A hub motor wheel of 200 mm diameter hangs in a steel fork, and this is the fork's leg on the vehicle's side. Measured from the axle's centre, the sprung arm that carries the fork is a 40 mm square tube lying flat against the leg, from 45 to 85 mm up. The fork's crown closes the top, with its underside at 123 mm, and the fork is 90 mm wide there. The axle is 12 mm with two flats 10 mm apart, and the wheel must come out downward without dismantling the fork. A separate plate grips the flats and needs an M5 screw 28 mm above the axle to hold the motor's 30 N m. The tyre brings 320 N upward, 50 mm from the leg, and 190 N sideways at the floor. Eighty a year.

The wheel leaves downward, so the axle sits in a slot and not in a hole: 10.3 mm wide for the 10 mm flats, open at the bottom, with a rounded top that bears the load.

The leg is 5 mm S235, laser-cut and welded to arm and crown. Just above the slot it is 66 mm wide. There the side force has a lever of 106 mm, so 190 × 106 + 320 × 50 mm gives 36 N m and 132 MPa, even before the rest of the fork helps. Just under the arm, where it is 90 mm wide, it sees 116 MPa.

The plate's screw sees 30 N m / 28 mm = 1.07 kN. An M5 thread tapped through the leg takes that at 43 MPa bearing pressure and needs no nut on the wheel's side. Below 26 mm above the axle the leg tapers from 90 to 36 mm.

The part in CadQuery (millimetres):

```python
"""Fork inner leg."""

import math

import cadquery as cq

BRACKET_T = 5
HUB_AXLE = 12
HUB_FLATS = 10
FORK_W = 90
FORK_H = 128
FORK_KNEE = 26
FORK_TIP = 18
TORQUE_ARM = 28


def axle_slot(diameter, flats):
    half, radius = flats / 2, diameter / 2
    shoulder = math.sqrt(radius**2 - half**2)
    return (
        cq.Workplane("XY")
        .moveTo(-half, -FORK_W)
        .lineTo(-half, shoulder)
        .threePointArc((0, radius), (half, shoulder))
        .lineTo(half, -FORK_W)
        .close()
        .extrude(BRACKET_T)
    )


def fork_leg(top):
    half = FORK_W / 2
    leg = (
        cq.Workplane("XY")
        .polyline([
            (-half, top),
            (-half, FORK_KNEE),
            (-FORK_TIP, -FORK_TIP),
            (FORK_TIP, -FORK_TIP),
            (half, FORK_KNEE),
            (half, top),
        ])
        .close()
        .extrude(BRACKET_T)
        .edges("|Z")
        .edges("<Y")
        .fillet(12)
    )
    return leg.cut(axle_slot(HUB_AXLE + 0.2, HUB_FLATS + 0.3))  # the axle's flats slide in


result = (
    fork_leg(FORK_H - BRACKET_T)
    .faces(">Z")
    .workplane(origin=(0, TORQUE_ARM, BRACKET_T))
    .hole(5)
)
```
